A toy shark's head fills with water when it swims. This piece gives it lift, high up, so that the toy floats upright and rights itself. Coordinates in mm: x aft of the snout, y from the middle, z up.

- It lies on a flat lid at z 2.9, which ends at x 82.6, and is trapped by the back shell without fasteners.
- Shell inside: half width at z 2.9 about 23.5 at x 58, 26.5 at x 92 and 24.5 at x 122. The crown rises from about z 15 to 25 over that length.
- Free length: x 56.5 to 123.
- Pump motor: 11.2 across, upright at x 104, with a lug reaching y 6.8.
- Spray nozzle: upright at x 92, up to the shell. Its lamp and wires reach y 12.
- Air from the snout must escape aft along the crown as the head fills.
- Constant soaking in pool water; 100,000 a year.

Lift that sits high and wide keeps the toy upright, so I fill the whole top of the head from flank to flank. The shape curves in two directions, which rules out cutting it from sheet. It is closed-cell foam, expanded in a shut mould that parts at the flat underside. Closed cells don't soak up water.

It runs from x 58 to 122 and from the lid up to z 22.5 at most. The curved top is 0.3 mm larger than the shell's inside, so closing the shell squeezes it and holds it without glue.

Two windows overlap to clear the pump. One is 25 x 14.6 mm for motor and nozzle, the other 10 x 26 mm for the lamp and its wires. They widen upward a little, to release from the mould.

A float that fills the back would also dam the air in the snout. So a round groove, about 9 mm wide and 3 mm deep, runs along the crown into the pump's window. Behind that, the flat top leaves a gap under the shell.

The model, in CadQuery:

```python
"""Head float. It lies on the board's lid and round the pump, and the back shell squeezes it a little."""

import math
import cadquery as cq

WALL, THIN = 1.6, 1.2
DRAFT = 1.0
SEAM = -10
HEAD = (
    (0, 3, -9, -12, 2.4, 2.2, 0),
    (0.4, 8, -7.5, -12.7, 2.6, 2.1, 0),
    (1.5, 13, -5.9, -13.5, 2.8, 2.0, 0),
    (4, 18.5, -4.1, -15, 2.9, 2.0, 0),
    (8, 22.5, -2.2, -17, 3.0, 2.0, 0),
    (14, 24.8, 0.2, -19.8, 3.0, 2.0, 0),
    (24, 25.6, 4, -24, 2.9, 2.0, 0),
    (36, 26, 8.5, -28.5, 2.8, 2.15, 0),
    (50, 27, 13.7, -30.8, 2.6, 2.45, 0),
    (70, 29.2, 20.3, -30.8, 2.4, 2.6, 0.1),
    (92, 30.4, 25.3, -30.8, 2.2, 2.7, 0.4),
    (115, 29, 26.6, -30.5, 2.1, 2.9, 0.7),
    (135, 26.2, 26.4, -29, 2.05, 3.0, 0.8),
    (158, 22.8, 25.6, -26.2, 2.05, 2.8, 0.8),
)
ARCH_STEPS = 28
BACK_RIDGES = (4, 10)
TUB_TOP = 1.7
NOZZLE_X = 92
HEAD_FLOAT_X, HEAD_FLOAT_Z, FOAM_DRAFT = (58, 122), (TUB_TOP + THIN, 22.5), 2
FLOAT_WINDOWS = ((97.5, 25, 14.6), (NOZZLE_X, 10, 26))  # for the pump and the lamp: middle, length, width
VENT_R, VENT_DEPTH = 5, 3  # a round groove along the float's crown lets the air out of the snout as the head floods
FLOAT_SQUEEZE = 0.3


def tan(degrees):
    return math.tan(math.radians(degrees))


def running(steps):
    """The way run at each point, from the steps between the points."""
    run = [0]
    for step in steps:
        run.append(run[-1] + step)
    return run


def even(rows, count):
    """Rows at even steps, on smooth curves that pass through the given ones and never overshoot them."""
    steps = [math.hypot(b[0] - a[0], max(abs(v - u) for u, v in zip(a[1:4], b[1:4]))) for a, b in zip(rows, rows[1:])]
    rates = [[(v - u) / h for u, v in zip(a, b)] for a, b, h in zip(rows, rows[1:], steps)]
    slopes = [rates[0], *([2 * p * q / (p + q) if p * q > 0 else 0 for p, q in zip(a, b)] for a, b in zip(rates, rates[1:])), rates[-1]]
    run, out = running(steps), []
    for i in range(count):
        s = run[-1] * i / (count - 1)
        k = min(sum(r <= s for r in run), len(steps)) - 1
        h, t = steps[k], (s - run[k]) / steps[k]
        out.append(tuple((1 + 2 * t) * (1 - t) ** 2 * a + t * (1 - t) ** 2 * h * p + t * t * (3 - 2 * t) * b + t * t * (t - 1) * h * q
                         for a, b, p, q in zip(rows[k], rows[k + 1], slopes[k], slopes[k + 1])))
    return tuple(out)


HEAD_FINE = even(HEAD, 400)


def row_at(fine, x):
    """The sizes of a lofted body at x, from its fine rows."""
    k = min(max(sum(row[0] < x for row in fine), 1), len(fine) - 1)
    a, b = fine[k - 1], fine[k]
    t = min(max((x - a[0]) / (b[0] - a[0]), 0), 1)
    return tuple(u + t * (v - u) for u, v in zip(a, b))


def inset(fine, wall, ways, stations):
    """The rows of the room inside a body: each size moves in by the wall, measured square to the surface."""
    ball = [(wall * math.sin(k * math.pi / 24), wall * math.cos(k * math.pi / 24)) for k in range(-12, 13)]
    out = []
    for x in stations:
        row = list(row_at(fine, x))
        for i, way in enumerate(ways, 1):
            row[i] = way * min(way * row_at(fine, x + along)[i] - across for along, across in ball)
        out.append((x, *row[1:]))
    return tuple(out)


def arch(x, base, half, high, power, ridge):
    """Half an outline at x, closed by its chord at the base. Power 2 is an ellipse; it leans in for draft."""
    lean = min(tan(2 * DRAFT) * high, half / 2)
    fine = []
    for k in range(401):
        c, rise = math.cos(k * math.pi / 400), math.sin(k * math.pi / 400) ** (2 / power) if 0 < k < 400 else 0
        side = math.copysign(abs(c) ** (2 / power), c)
        fine.append(complex((half - lean * rise) * side, high * rise))
    run = running(abs(b - a) for a, b in zip(fine, fine[1:]))
    points = []
    for k in range(ARCH_STEPS + 1):
        s = run[-1] * k / ARCH_STEPS
        i = min(sum(r <= s for r in run), 400) - 1
        way = (fine[i + 1] - fine[i]) / abs(fine[i + 1] - fine[i])
        p = fine[i] + way * (s - run[i]) - 1j * way * ridge * (min(k, ARCH_STEPS - k) in BACK_RIDGES)
        points.append(cq.Vector(x, p.real, base + p.imag))
    ends = [cq.Vector(0, -lean, high * way).normalized() * (run[-1] / ARCH_STEPS) for way in (1, -1)]
    edge = cq.Edge.makeSpline(points, ends, parameters=list(range(ARCH_STEPS + 1)), scale=False)
    return cq.Wire.assembleEdges([edge, cq.Edge.makeLine(points[-1], points[0])])


def hull(wall):
    """The room inside the head above the seam."""
    stations = [wall + x for x in (0.3, 0.8, 1.8, 4, 8, 14, 23, 35, 49, 69, 91, 114, 134)] + [HEAD[-1][0] - 1]
    rows, base = inset(HEAD_FINE, wall, (1, 1, -1), stations), SEAM - 1
    return cq.Workplane(obj=cq.Solid.makeLoft([
        arch(x, base, half, top - base, above, ridge)
        for x, half, top, _, above, _, ridge in even(rows, 44)
    ]))


def float_windows():
    """They widen upwards, so each is drawn down from its top."""
    z0, z1, draft = HEAD_FLOAT_Z[0] - 1, HEAD_FLOAT_Z[1] + 1, FOAM_DRAFT / 2
    grown = (z1 - z0) * tan(draft)
    windows = cq.Workplane("XY")
    for x, length, width in FLOAT_WINDOWS:
        outline = cq.Sketch().rect(length + 2 * grown, width + 2 * grown).vertices().fillet(3 + grown)
        top = cq.Plane(origin=(x, 0, z1), xDir=(1, 0, 0), normal=(0, 0, -1))
        windows = windows.add(cq.Workplane(top).placeSketch(outline).extrude(z1 - z0, taper=draft))
    return windows.combine()


def float_vent():
    """It rises under the back, from the float's front to the window for the pump."""
    front, rear = (cq.Vector(x, 0, row_at(HEAD_FINE, x)[2] - WALL - VENT_DEPTH + VENT_R) for x in (HEAD_FLOAT_X[0] - VENT_R, NOZZLE_X - VENT_R))
    return cq.Workplane(cq.Plane(origin=front, normal=rear - front)).circle(VENT_R).extrude((rear - front).Length)


block = (
    cq.Workplane("XY", origin=(sum(HEAD_FLOAT_X) / 2, 0, HEAD_FLOAT_Z[0]))
    .rect(HEAD_FLOAT_X[1] - HEAD_FLOAT_X[0], 80)
    .extrude(HEAD_FLOAT_Z[1] - HEAD_FLOAT_Z[0], taper=FOAM_DRAFT)
)

result = hull(WALL - FLOAT_SQUEEZE).intersect(block).cut(float_windows()).cut(float_vent())
```
